This is the endless track on one side of a 220 kg stair-climbing robot. It also has to turn the front wheel in step with the driven rear one. We need 200 a year.

Measure from the point midway between the axles, at axle height. The wheels are 212 mm across and 44 wide, at x = ±176. Each has seven equal pockets in its rim, 18 mm wide, 32 along the rim and 38 deep. Below, the track runs on two rollers, 70 across and 42 wide, at x = ±37, y = -91, each with a middle groove 19 wide and 13 deep. From above, an idler 76 across presses on its outside at x = 0; its height can be set from y = 45 to 55, and its flanges are 43 apart. The idler comes off for changing the track.

The rear wheel gives up to 160 N·m at 88 rpm. Stair edges, grit, mud and rain are normal.

Front and rear must stay in step, so the track drives by lugs that sit in the wheels' pockets. With the cord line at 109 mm radius, seven pockets give a pitch of 2π × 109 / 7 = 97.8 mm. Fifteen pitches make 1,468 mm, which puts the idler near y = 50, in the middle of its range.

Peak pull is 160 / 0.109 = 1.5 kN. Rubber alone would stretch out of pitch, so an endless aramid band, 38 × 1.5 mm and good for 25 kN, lies in the middle of a 6 mm belt. Natural rubber is press moulded round it; ribs that hold the band in the mould leave a notch between lugs.

The belt is 42 wide, 0.5 clear of each idler flange. Lugs are 16 wide and 12 high, so they pass the roller grooves, and they taper to enter the pockets. Thirty cleats, about 9 high, catch stair edges. With the idler off there is 76 mm of slack for lifting the lugs over the rims.

The part in CadQuery (millimetres):

```python
"""Main track. Y is up from the floor, so the axles lie at y = 165; z = 0 is the middle of the belt's width."""

import math
import cadquery as cq

FLIPPER_ANGLE = {-1: 4.5, 1: -6}  # degrees above level of the swinging arms on the front and rear axles; here they only set where the first lug stands
AXLE_X = 176
AXLE_Z = 165
WHEEL_R = 106
POCKETS = 7
CORD_T, CORD_W = 1.5, 38  # tension band in the middle of a track
BELT_T, BELT_W, CLEAT_H, CLEAT_L, LUG_H, LUG_W = 6, 42, 9, 27, 12, 16
LUG_PITCH = 2 * math.pi * (WHEEL_R + BELT_T / 2) / POCKETS
ROLLER_R, IDLER_R = 35, 38
MAIN_ROLLERS, MAIN_IDLER = ((-37, 74), (37, 74)), (0, 222)  # x, and height above the floor; the idler's is a first guess


def polar(r, angle):
    return (r * math.cos(math.radians(angle)), r * math.sin(math.radians(angle)))


def wraps(circles):
    """A taut line, anticlockwise round circles (x, y, r); it leaves those with r < 0 outside.
    For each circle: the heading on arrival, the angle turned on it, and the straight that follows."""
    straights = []
    for (x0, y0, r0), (x1, y1, r1) in zip(circles, circles[1:] + circles[:1]):
        apart = math.hypot(x1 - x0, y1 - y0)
        straights.append((math.degrees(math.atan2(y1 - y0, x1 - x0) - math.asin((r1 - r0) / apart)), math.sqrt(apart ** 2 - (r1 - r0) ** 2)))
    return [(a, (b - a) % 360 if c[2] > 0 else -((a - b) % 360), run) for c, (a, _), (b, run) in zip(circles, straights[-1:] + straights[:-1], straights)]


def loop(circles, width):
    """The solid inside that line, centred on z = 0."""
    outline = cq.Workplane("XY", origin=(0, 0, -width / 2))
    for i, ((x, y, r), (heading, turn, _)) in enumerate(zip(circles, wraps(circles))):
        offsets = [polar(r, heading + k * turn / 2 - 90) for k in range(3)]
        start, middle, end = [(x + dx, y + dy) for dx, dy in offsets]
        outline = outline.lineTo(*start) if i else outline.moveTo(*start)
        outline = outline.threePointArc(middle, end)
    return outline.close().extrude(width)


def main_circles(idler_up):
    return ((AXLE_X, AXLE_Z, WHEEL_R), (MAIN_IDLER[0], idler_up, -IDLER_R - CLEAT_H - BELT_T), (-AXLE_X, AXLE_Z, WHEEL_R), *((x, z, ROLLER_R) for x, z in MAIN_ROLLERS))


def grown(circles, by):
    return tuple((x, y, r + by) for x, y, r in circles)


def legs(circles):
    """The cord line of a track: its length, and for each wheel the distance at which the track reaches it."""
    cords, run, starts = grown(circles, BELT_T / 2), 0, []
    for (x, y, r), (heading, turn, straight) in zip(cords, wraps(cords)):
        starts.append((run, x, y, r, heading, turn))
        run += r * math.radians(turn) + straight
    return run, starts


def tensioned(circles_for, height):
    """The idler's height in its slot at which a whole number of lugs goes round."""
    length = round(legs(circles_for(height))[0] / LUG_PITCH) * LUG_PITCH
    for _ in range(30):
        height += (legs(circles_for(height))[0] - length) / 2
    return height


def on_track(circles, distance):
    """The place on the cord line at a distance: X along the track, Y toward its inside."""
    length, starts = legs(circles)
    start, x, y, r, heading, turn = [leg for leg in starts if leg[0] <= distance % length][-1]
    arc = min(distance % length - start, r * math.radians(turn))
    heading += math.degrees(arc / r)
    return cq.Location((x, y, 0), (0, 0, 1), heading) * cq.Location((distance % length - start - arc, -r, 0))


def pocket_angle(circles, wheel, first_lug=0):
    """Where a pocket of that wheel stands to take its lug."""
    start, _, _, r, heading, _ = legs(circles)[1][wheel]
    return heading - 90 + math.degrees((first_lug - start) / r)


MAIN_IDLER_UP = tensioned(main_circles, MAIN_IDLER[1])
MAIN_PATH = main_circles(MAIN_IDLER_UP)
PIVOT_POCKET = (180 - sum(FLIPPER_ANGLE.values()) + pocket_angle(MAIN_PATH, 0) - pocket_angle(MAIN_PATH, 2)) / 2
MAIN_LUG = math.radians(PIVOT_POCKET + FLIPPER_ANGLE[1] - pocket_angle(MAIN_PATH, 0)) * (WHEEL_R + BELT_T / 2)


def make_cord(circles):  # the endless aramid band that takes a track's pull
    outside = loop(grown(circles, (BELT_T + CORD_T) / 2), CORD_W)
    return outside.cut(loop(grown(circles, (BELT_T - CORD_T) / 2), CORD_W))


def bar(corners, width):
    """A straight bar across the track, centred on z = 0."""
    return cq.Workplane("XY", origin=(0, 0, -width / 2)).polyline(corners).close().extrude(width)


def along(circles, part, distances):
    """Copies of a part at distances along the track."""
    return cq.Compound.makeCompound([part.val().moved(on_track(circles, d)) for d in distances])


circles = MAIN_PATH
first_lug = MAIN_LUG

# Its mould has the shape of its run, and isn't round
cleat_bottom = 0.1 - BELT_T / 2 - CLEAT_H
cleat = (
    bar([(-CLEAT_L / 2 - 1, 0), (-CLEAT_L / 2 + 1, cleat_bottom), (CLEAT_L / 2 - 1, cleat_bottom), (CLEAT_L / 2 + 1, 0)], BELT_W)
    .edges("|Z")
    .edges("<Y")
    .fillet(1.5)
)
lug = bar([(-12, 0), (12, 0), (8, BELT_T / 2 + LUG_H), (-8, BELT_T / 2 + LUG_H)], LUG_W)
notch = bar([(-1, CORD_T / 2 - 0.05), (1, CORD_T / 2 - 0.05), (2, BELT_T / 2 + 1), (-2, BELT_T / 2 + 1)], BELT_W)
count = round(legs(circles)[0] / LUG_PITCH)
belt = (
    loop(grown(circles, BELT_T), BELT_W)
    .union(along(circles, cleat, [first_lug + k * LUG_PITCH / 2 for k in range(2 * count)]))
    .cut(loop(circles, BELT_W))
    .union(along(circles, lug, [first_lug + k * LUG_PITCH for k in range(count)]))
    .cut(make_cord(circles))
    .cut(along(circles, notch, [first_lug + (k + 0.5) * LUG_PITCH for k in range(count)]))
)

result = belt
```
